This lid closes the electronics chamber of an explosion-proof robot, and dealers lift it by hand. Yearly need: 100.

Datum: x = 0 on the chamber's rearmost frame, y = 0 on the centre plane, z = 0 on the ground joint face.

- Opening: x -318 to 112, y ±200
- Joint face: 34 mm wide all round the opening
- M8 screws: eight evenly spaced along y = ±223 from x = -341 to 135, and six between them at each end
- M10 screws into ties below: (-245, 0), (-135, 0), (0, ±86); each has an O-ring, 13 x 1.5
- Sealing cord: 3 mm, centred 5 mm outside the opening
- On top, M5 screws for a sensor head at (-110, ±118) and (90, ±118), and for a lidar at (-310, ±96) and (-260, ±96)
- Explosion 1 MPa, test 1.5 MPa
- At least 25 mm of flat joint outside the cord
- Rain and plant air

Weight and stiffness pull against each other. A steel lid of this size would weigh about 26 kg; in 6061-T6 it is about 9, which one person can lift. The thickness is 14.5 mm. Without the ties, the test would bend it to about 0.34 x (400 / 14.5)² x 1.5 = 388 MPa, over the 240 yield, so the four M10 screws in its middle are essential.

The blank, 498 x 468 mm, is laser-cut from plate, and its underside is faced because it is the flamepath. A groove 4 wide and 2.4 deep squeezes the cord by 20% and leaves 27 mm of flat joint outside it. Round each M10 hole a recess 16 across and 1.2 deep takes the O-ring.

The eight M5 holes are blind, 10 deep, and leave 4.5 mm of metal. Nothing mounted on top opens a path into the chamber.

The model, in CadQuery:

```python
"""Main lid. Its joint face, the brief's z = 0, is drawn at z = 380; x and y are the brief's."""

import cadquery as cq

CLEAR = {3: 3.4, 4: 4.5, 5: 5.5, 6: 6.6, 8: 9, 10: 11}  # ISO 273 clearance holes
O_CORD = 1.5
O_GLAND = 1.2
TOP_Z = 380
FRAME_X = (-245, -135, 0)
TIE_Y = 86
TIE_RING = 13
TIES = [(FRAME_X[0], 0), (FRAME_X[1], 0), (FRAME_X[2], -TIE_Y), (FRAME_X[2], TIE_Y)]  # the M10 screws
LID_LAP = 34
LID_SCREW_IN = 11
LID_PITCH = 68
CORD_D = 3
CORD_OUT = 5
MAIN_OPENING = (-318, 112)
OPENING_Y = 200
LID_T = 14.5
LID_Z = TOP_Z + LID_T
FOOT_SCREW = 18
FOOT_HOLE = (5, 10)
PEDESTAL_Y = 100
PEDESTAL_FEET = (-110, 90)
STAND_Y = 78
STAND_FEET = (-310, -260)


def lid_screws(opening):
    out = LID_LAP - LID_SCREW_IN
    x0, x1, y = opening[0] - out, opening[1] + out, OPENING_Y + out

    def spread(a, b):
        steps = round((b - a) / LID_PITCH)
        return [round(a + (b - a) * k / steps, 1) for k in range(steps + 1)]

    return [(x, s * y) for x in spread(x0, x1) for s in (-1, 1)] + [(x, between) for x in (x0, x1) for between in spread(-y, y)[1:-1]]


def round_opening(opening, grow, height):
    """A plate on the joint face with the outline of an opening in the box's top, grown all round."""
    return (
        cq.Workplane("XY", origin=(sum(opening) / 2, 0, TOP_Z))
        .rect(opening[1] - opening[0] + 2 * grow, 2 * (OPENING_Y + grow))
        .extrude(height)
        .edges("|Z")
        .fillet(min(4 + grow, 16))
    )


def lid_blank(opening):
    groove = round_opening(opening, CORD_OUT + 2, 0.8 * CORD_D).cut(
        round_opening(opening, CORD_OUT - 2, 0.8 * CORD_D)
    )
    return (
        round_opening(opening, LID_LAP, LID_T)
        .cut(groove)
        .faces(">Z")
        .workplane(origin=(0, 0, LID_Z))
        .pushPoints(lid_screws(opening))
        .hole(CLEAR[8])
    )


PEDESTAL_SCREWS = [(x, s * (PEDESTAL_Y + FOOT_SCREW)) for x in PEDESTAL_FEET for s in (-1, 1)]
STAND_SCREWS = [(x, s * (STAND_Y + FOOT_SCREW)) for x in STAND_FEET for s in (-1, 1)]
TIE_RECESS = (TIE_RING + 2 * O_CORD, O_GLAND)

lid = (
    lid_blank(MAIN_OPENING)
    .faces("<Z")
    .workplane(origin=(0, 0, TOP_Z))
    .pushPoints(TIES)
    .cboreHole(CLEAR[10], *TIE_RECESS)
    .faces(">Z")
    .workplane(origin=(0, 0, LID_Z))
    .pushPoints(PEDESTAL_SCREWS + STAND_SCREWS)
    .hole(*FOOT_HOLE)
)

result = lid
```
